Needed: 600,000 a year of a contact that joins two neighbouring AA cells in a toy's battery box.

Heights count from the box's floor, distances from the back face of the contact's slot.

- Cell axes: 7.3 mm high, 14.7 mm apart. One cell shows its button and the other its flat end.
- Cells are 49.5 to 50.5 mm long and sprung at both ends, so each cell's end stands 3.25 to 3.75 mm from the back face.
- Slot: 27.66 mm long between plastic ribs 3 mm high, with 0.17 mm between its front and back ribs.
- It is pushed in from above by hand, and must stay in when cells are pulled out.
- Current up to 1.8 A; at least 3 N on each cell, through drops and many changes of cells.
- Dry indoor use, with fingers touching it.

Spring and conductor can be one piece here: 0.2 mm spring steel strip, nickel-plated against corrosion, blanked and bent in one die.

The base is 27.7 mm long and 3.2 mm high, and wedges into the slot. A barb at each end stands out by 0.3 mm and bites into the rib, so the contact goes in easily and stays.

A straight tongue would be too short to bend by half a millimetre again and again. Each of the two tongues is therefore a hairpin, 6 mm wide: up 7.3 mm, over through 160° and down again. Its rounded crest lies 7.2 mm up, at the cell's axis, and stands 4.3 mm off the back face when free. A cell then presses it in by 0.5 to 1 mm, for an estimated 3 to 6 N. At 6 N the top of the bend sees 6 × 4.7 / 0.04 = 700 MPa, which calls for hard spring strip. The end turns back, so a cell slides over it without catching.

The model, in build123d:

```python
"""Bridge contact, lying on its back: y is the height from the box's floor, z the distance from the slot's back face, and x = 0 is midway between the two cells."""

import math
from build123d import *

CELL_PITCH = 14.7
CONTACT_T = 0.2
CONTACT_W = 13
CONTACT_BASE = 3.2
CONTACT_TONGUE = 6
CONTACT_R = 1.2
CONTACT_BARB = 0.3
CONTACT_BENDS, CONTACT_LEAD = [(7.3, 80), (0.25, 80), (3.6, 40)], 0.8  # the straight before each bend, and its angle; a cell of 49.5 to 50.5 presses each tongue back 0.5 to 1, with 3 to 6 N
CONTACT_HOLE = 1.5
BRIDGE_TONGUES = [-CELL_PITCH / 2, CELL_PITCH / 2]


def contact_end(x):
    """An end of the strip, with the barb that bites into the battery box."""
    return [(x, 0), (x, 0.8), (x + math.copysign(CONTACT_BARB, x), 1.7), (x + math.copysign(CONTACT_BARB, x), 2.1), (x, 2.1), (x, CONTACT_BASE)]


tongues = BRIDGE_TONGUES

end = tongues[-1] + CONTACT_W / 2
with BuildPart() as strip:
    with BuildSketch():
        Polygon(*contact_end(end), *contact_end(-end)[::-1], align=None)
    extrude(amount=CONTACT_T)
    for x in tongues:
        with BuildSketch(Plane.YZ.offset(x)):
            with BuildLine():
                last = Line((CONTACT_BASE - 1, CONTACT_T / 2), (CONTACT_BASE, CONTACT_T / 2))
                for length, angle in CONTACT_BENDS:
                    straight = Line(last @ 1, last @ 1 + last % 1 * length)
                    last = JernArc(straight @ 1, straight % 1, CONTACT_R + CONTACT_T / 2, angle)
                Line(last @ 1, last @ 1 + last % 1 * CONTACT_LEAD)
            trace(line_width=CONTACT_T)
        extrude(amount=CONTACT_TONGUE / 2, both=True)
    with Locations((tongues[0], CONTACT_BASE / 2)):
        Hole(CONTACT_HOLE / 2)  # unused here: only the contacts at the battery's two ends have a lead soldered in such a hole

result = strip.part
```
